The cook lifts a basket of hot chips by this handle: 25 N with food, hundreds of times a week, often with greasy hands. We need 4,000 a year.

The basket ends in a steel hairpin of 5.5 mm wire, and the grip goes over its closed end. Datum: the point midway between the legs where they enter the grip. The legs run 16 mm apart on centres, and the loop's centre line ends 140 mm in. Two pins of 2.5 mm wire are welded across the top of the legs, 23 and 122 mm in.

The grip must not turn, slide or work loose. Steam and spatter reach it, the wire brings heat from oil at up to 190 °C, and the basket goes through the dishwasher with the grip on.

Heat comes in along the wire, so the grip is phenolic, which doesn't soften, pressed solid round the hairpin. There is no screw to loosen and no gap to hold fat. The two legs stop it from turning, and the cross pins from sliding off.

It is 150 mm long, which takes a whole hand and leaves 7 mm of material beyond the loop. The 27 mm width gives nearly 3 mm beside each leg. It is 14 mm high above the wire's plane and 11 mm below, so 11 and 8 mm of phenolic lie between wire and hand.

The mould parts in the hairpin's plane, with 1° of draft each way, and shuts on the legs. The pins reach the cavity's sides and centre the wire, so their ends show. Long edges are rounded to 8 mm for the palm.

The part in FreeCAD (millimetres):

```python
"""Basket grip."""

import math

import FreeCAD as App
import Part
from FreeCAD import Vector

HANDLE_D = 5.5
HANDLE_R = 8
GRIP_L, GRIP_W, GRIP_TOP, GRIP_UNDER, GRIP_R = 150, 27, 14, 11, 8
GRIP_PINS = (23, 122)
GRIP_PIN_D = 2.5
GRIP_DRAFT, WIRE_IN = 1, 140


def outline(z):
    inset = z * math.tan(math.radians(GRIP_DRAFT))
    x0, x1, y = inset, GRIP_L - inset, GRIP_W / 2 - inset
    r = GRIP_R + 1 - inset
    up = Vector(0, 0, 1)
    return Part.Wire([
        Part.makeLine(Vector(x0, -y, z), Vector(x1 - r, -y, z)),
        Part.makeCircle(r, Vector(x1 - r, -y + r, z), up, 270, 360),
        Part.makeLine(Vector(x1, -y + r, z), Vector(x1, y - r, z)),
        Part.makeCircle(r, Vector(x1 - r, y - r, z), up, 0, 90),
        Part.makeLine(Vector(x1 - r, y, z), Vector(x0, y, z)),
        Part.makeLine(Vector(x0, y, z), Vector(x0, -y, z)),
    ])


def half(high):
    body = Part.makeLoft([outline(0), outline(high)], True, True)
    top = max(body.Faces, key=lambda f: f.CenterOfMass.z)
    # all round the top but for the open end at x = 0
    rim = sorted(top.Edges, key=lambda e: e.CenterOfMass.x)[1:]
    return body.makeFillet(GRIP_R, rim)


grip = half(GRIP_TOP).fuse(half(GRIP_UNDER).mirror(Vector(0, 0, 0), Vector(0, 0, 1)))

# a hairpin whose loop lies in the grip
bend = Vector(WIRE_IN - HANDLE_R, 0, 0)
loop = Part.makeTorus(HANDLE_R, HANDLE_D / 2, bend, Vector(0, 0, 1), 0, 360, 180)
loop = loop.rotated(bend, Vector(0, 0, 1), -90)
legs = [
    Part.makeCylinder(
        HANDLE_D / 2, bend.x + HANDLE_D, Vector(bend.x, y, 0), Vector(-1, 0, 0)
    )
    for y in (HANDLE_R, -HANDLE_R)
]
handle_wire = loop.multiFuse(legs)

cross_pins = [
    Part.makeCylinder(
        GRIP_PIN_D / 2,
        2 * GRIP_W,
        Vector(x, -GRIP_W, (HANDLE_D + GRIP_PIN_D) / 2),
        Vector(0, 1, 0),
    )
    for x in GRIP_PINS
]

result = grip.cut(handle_wire).cut(cross_pins)
Part.show(result)
```
